Five thin resin wafers stand side by side in a backplane connector. Something must tie their rear edges together, so that 75 tails meet the holes in a card.

Positions are back from the mating face, up from the card's face, and sideways from each wafer's middle plane.

- Wafers are 2.0 thick, every 4.0, with rear edges at 28.6 back.
- Each has a notch from 1.7 to 4.2 up. In it stands a web from -0.45 to 1.0 sideways, with its rear face at 27.3 back. On the web's negative side the notch is open forward to 26.4.
- A plain resin stud, 0.82 in diameter and 1.2 long, points rearward from each web, at 0.1 sideways and 2.95 up.
- The wafers may need small shifts before they are fixed. A nest holds the tails meanwhile.
- Nothing may stand behind the wafers' rear edges, or reach past 9.9 from the connector's centre.
- 500,000 a year, -55 to 85 C, UL 94 V-0.

The wafers have to be set by their tails and then locked there, so I want a loose fit that becomes solid. A comb does this. It is one bar of PPS-GF40, 2.3 high and 2.1 deep, with a slot for each web.

The slots are 1.55 wide, which leaves 0.05 on each side of the 1.45 web, and they open by another 0.1 a side at the mouth as a lead-in. Each stud passes through a 0.9 hole with 0.04 all round. While the nest holds the tails, heat spreads the studs until they fill the holes, and the play is gone.

Behind each hole a counterbore, 1.4 in diameter and 0.7 deep, leaves a wall of 0.6 to clamp. The rest of the stud makes a head that stays below the bar's rear face.

Slots, holes and counterbores all run front to back, so a plain two-half mould makes it.

CAD program (FreeCAD, mm):

```python
"""Retainer. A comb that lies in the wafers' notches. It is staked to each while a nest holds the 75 tails on their grid, and makes one block of them.

x = 0 is the mating face, and the rear lies toward -x. z = 0 lies 4.0 below the card's face. y = 0 is the middle plane of the middle wafer.
"""

import FreeCAD as App
import Part
from FreeCAD import Vector

COLUMNS, COLUMN_PITCH = 5, 4.0
PLAY = 0.1
CHAMFER = 0.25
WALL = 0.8
T = 0.2
PLATE_REAR = -26.3
PEG_RIM = 0.2
WAFER_T = 2.0
WAFER_REAR = -28.6
NOTCH_X, NOTCH_Z = PLATE_REAR - PLAY, (5.7, 8.2)
TENON_X, TENON_Y, RIVET_D, RIVET_L = -27.3, -0.45, 0.9, 0.6  # the web in the notch, to which the retainer is staked
COLUMN_Y = [(i - (COLUMNS - 1) / 2) * COLUMN_PITCH for i in range(COLUMNS)]
RIVET = (T / 2, sum(NOTCH_Z) / 2)  # y, z

flank, cheek, tip = WAFER_T / 2 + PLAY / 2, TENON_Y - PLAY / 2, NOTCH_X - PLAY
half_height = (NOTCH_Z[1] - NOTCH_Z[0]) / 2 - PLAY
y0, y1 = COLUMN_Y[0] - WAFER_T / 2, COLUMN_Y[-1] + flank + WALL
z0 = RIVET[1] - half_height

retainer = Part.makeBox(tip - WAFER_REAR, y1 - y0, 2 * half_height, Vector(WAFER_REAR, y0, z0))

# Slots with a lead-in, and counterbored holes for the stakes
outline = [(TENON_X, flank), (TENON_X, cheek), (tip - CHAMFER, cheek), (tip, cheek - PLAY), (tip, flank + PLAY), (tip - CHAMFER, flank)]
points = [Vector(x, y, z0) for x, y in outline]
slot = Part.Face(Part.makePolygon(points + points[:1])).extrude(Vector(0, 0, 2 * half_height))
for y in COLUMN_Y:
    retainer = retainer.cut(slot.translated(Vector(0, y, 0)))

for y in COLUMN_Y:
    start = Vector(WAFER_REAR, y + RIVET[0], RIVET[1])
    hole = Part.makeCylinder(RIVET_D / 2, tip - WAFER_REAR, start, Vector(1, 0, 0))
    counterbore = Part.makeCylinder(RIVET_D / 2 + PEG_RIM + PLAY / 2, TENON_X - RIVET_L - WAFER_REAR, start, Vector(1, 0, 0))
    retainer = retainer.cut(hole).cut(counterbore)

result = retainer.removeSplitter()
Part.show(result)
```
